A spray head hangs on a hinged stalk under each rear arm of our drone. Your bracket joins the stalk's hinge to the arm. One design must serve left and right, which tip opposite ways.

You screw to the underside of a mounting plate, with M3 threads on a 29 x 24 mm pattern, the 29 along the arm. The datum is the pattern's centre. The plate reaches 18 mm inboard and 34 mm outboard of it, and is 36 mm across. The hinge is an M5 bolt across the arm. Its centre lies 36 mm from the datum on a line tipped 9° sideways, and the bolt is tipped with it.

The stalk's tongue is 14 mm thick, with a round end of 11 mm radius and flat flanks. It widens into a round socket, 32 mm across, 13 mm from the bolt's centre, and that must swing clear of your part. A 1 mm friction washer, 20 mm across, sits on each side. Stop the swing at 65° both ways. The head and its stalk weigh about 0.35 kg; allow double for landings. Wet with pesticide; 120 a year.

The 9° tip and the stops would need several set-ups on a mill. Powder printing in PA12 makes them in one piece, and nylon won't corrode in the spray.

A fork 16 mm wide takes the tongue and both washers. Its cheeks are 5 mm thick, thin enough for the bolt to draw them onto the washers, and the load is only about 7 N. The bolt hole is 5.2 mm. Round the tongue's end there is 0.4 mm of room. The cheeks end in an 11 mm radius about the bolt, 2 mm short of the socket.

Between the cheeks the roof slopes down to both sides like a gable. Each slope passes 11 mm from the bolt's centre, so at 65° the tongue's flat flank lands flush on it and not on an edge.

The flange is 36 x 32 x 7 mm. Its four holes match after half a turn, which reverses the tip, so one print fits both arms.

The model, in FreeCAD:

```python
"""Stalk bracket. Its flange lies on z = 0. Turned half round, it splays the other way."""

import math
import FreeCAD as App
import Part
from FreeCAD import Vector

CLEAR = {3: 3.4, 4: 4.5, 5: 5.5}
PRINT_PLAY = 0.4
STALK_SCREWS = (29, 24)
STALK_SPLAY = 9
STALK_SWING = 65
STALK_FLANGE, STALK_DROP = (36, 32, 7), 36
STALK_EYE_R, STALK_TONGUE, STALK_CHEEK, FRICTION_WASHER = 11, 14, 5, (5.3, 20, 1)
Y = Vector(0, 1, 0)


def across(width, middle=0):
    return middle - width / 2, middle + width / 2


def grid(length, width, x=0, y=0):
    return [(u, v) for u in across(length, x) for v in across(width, y)]


def extrude_both(face, amount):
    """Extrudes a face on the XZ plane by amount each way along y."""
    return face.translated(Y * -amount).extrude(Y * (2 * amount))


STALK_FORK = STALK_TONGUE + 2 * FRICTION_WASHER[2]


def eye_sketch(reach):
    """The cheeks' outline: round about the bolt, running out straight to z = reach."""
    r = STALK_EYE_R
    radius = r - 0.1
    c = r - radius
    m = c + radius * math.sqrt(0.5)
    return Part.Face(Part.Wire([
        Part.LineSegment(Vector(-r, 0, reach), Vector(-r, 0, -c)).toShape(),
        Part.Arc(Vector(-r, 0, -c), Vector(-m, 0, -m), Vector(-c, 0, -r)).toShape(),
        Part.LineSegment(Vector(-c, 0, -r), Vector(c, 0, -r)).toShape(),
        Part.Arc(Vector(c, 0, -r), Vector(m, 0, -m), Vector(r, 0, -c)).toShape(),
        Part.LineSegment(Vector(r, 0, -c), Vector(r, 0, reach)).toShape(),
        Part.LineSegment(Vector(r, 0, reach), Vector(-r, 0, reach)).toShape(),
    ]))


def stalk_fork(splay=STALK_SPLAY):
    """The hinge's place under the bracket's flange."""
    tilt = App.Placement(Vector(0, 0, 0), App.Rotation(Vector(1, 0, 0), splay))
    return tilt * App.Placement(Vector(0, 0, -STALK_DROP), App.Rotation())


length, width, thick = STALK_FLANGE
roof, ridge = STALK_EYE_R + 4, STALK_EYE_R / math.sin(math.radians(STALK_SWING))
eaves = ridge - STALK_EYE_R / math.tan(math.radians(STALK_SWING))

fork = extrude_both(eye_sketch(STALK_DROP - thick / 2), STALK_FORK / 2 + STALK_CHEEK)
fork = fork.cut(Part.makeBox(length, STALK_FORK, STALK_DROP + roof,
                             Vector(-length / 2, -STALK_FORK / 2, -STALK_DROP)))
gable = [(-STALK_EYE_R, roof), (-STALK_EYE_R, eaves), (0, ridge), (STALK_EYE_R, eaves), (STALK_EYE_R, roof)]
gable_face = Part.Face(Part.makePolygon([Vector(x, 0, z) for x, z in gable + gable[:1]]))
fork = fork.fuse(extrude_both(gable_face, STALK_TONGUE / 2 - 0.5)).removeSplitter()  # stops the tongue both ways
fork = fork.cut(Part.makeCylinder(STALK_EYE_R + PRINT_PLAY, STALK_FORK, Vector(0, -STALK_FORK / 2, 0), Y))
fork = fork.cut(Part.makeCylinder((CLEAR[5] - 0.3) / 2, 2 * length, Vector(0, -length, 0), Y))

bracket = Part.makeBox(length, width, thick, Vector(-length / 2, -width / 2, -thick))
corners = [e for e in bracket.Edges if abs(e.CenterOfMass.z + thick / 2) < 0.01]
bracket = bracket.makeFillet(4, corners)
for x, y in grid(*STALK_SCREWS):
    bracket = bracket.cut(Part.makeCylinder(CLEAR[3] / 2, thick + 2, Vector(x, y, -thick - 1)))
bracket = bracket.fuse(fork.transformed(stalk_fork().toMatrix())).removeSplitter()

result = bracket
Part.show(result)
```
